Twelve small columns hold up the top of the cart's switch band, and they're yours. Between the floor's upper face and the underside of the band's top there are 85 mm.

From above, a fixed M5 stud reaches 10 mm down into the column. From below, an M5 x 10 screw comes through the 3 mm floor. The band's side sheet lies 13 mm from the column's axis on one side, and the moving shroud passes 15 mm away on the other. The column goes onto its stud first, so it must be possible to tighten it there by hand tool.

Somebody leaning on the band may put 500 N on one of them. 2,400 a year, dry indoor air.

Hexagon bar needs no shaping beyond a saw cut, and a spanner can hold it while it is tightened on its stud. I take 10 mm across flats. Its corners reach 5.8 mm from the axis, well inside the 13 mm to the side sheet.

The length is the gap itself, 85 mm, so band and floor clamp on the column's two ends. Each end has an M5 thread 12 mm deep. The stud enters 10 mm and the screw 7 mm, so neither touches bottom before it clamps.

Beside a thread about 67 mm² of steel remain, and 500 N gives 7.5 MPa. With 4,800 threads a year, quick clean tapping counts for more than strength, hence free-cutting steel. The pieces are tumbled to take off the saw burr and zinc plated.

CAD program (build123d, mm):

```python
"""Waist spacer."""

from build123d import *

PITCH = {3: 0.5, 4: 0.7, 5: 0.8, 6: 1, 8: 1.25, 10: 1.5, 12: 1.75}
DEPTH = {"seat": 17, "keeper": 13, "puller": 12, "guard": 10, "guide": 16, "deck": 12, "rail": 20, "tab": 16, "arm": 20, "contact": 13, "spacer": 12}  # blind threads
HANGING = (Align.CENTER, Align.CENTER, Align.MAX)
WAIST_Z, WAIST_TOP, WAIST_T = 388, 478, 2
WAIST_H = WAIST_TOP - WAIST_Z
FLOOR_T = 3
SPACER_FLATS, SPACER_L = 10, WAIST_H - WAIST_T - FLOOR_T
OVER = Rot(180, 0, 0)


def tapped(d, depth):
    """A blind thread, drilled three pitches deeper; it runs down from the origin."""
    with BuildPart() as hole:
        Cylinder(d / 2, depth, align=HANGING)
        Cylinder((d - PITCH[d]) / 2, depth + 3 * PITCH[d], align=HANGING)
    return hole.part


with BuildPart() as part:
    with BuildSketch():
        RegularPolygon(SPACER_FLATS / 2, 6, major_radius=False)
    extrude(amount=SPACER_L)
    with Locations(OVER, Pos(0, 0, SPACER_L)):
        add(tapped(5, DEPTH["spacer"]), mode=Mode.SUBTRACT)

result = part.part
```
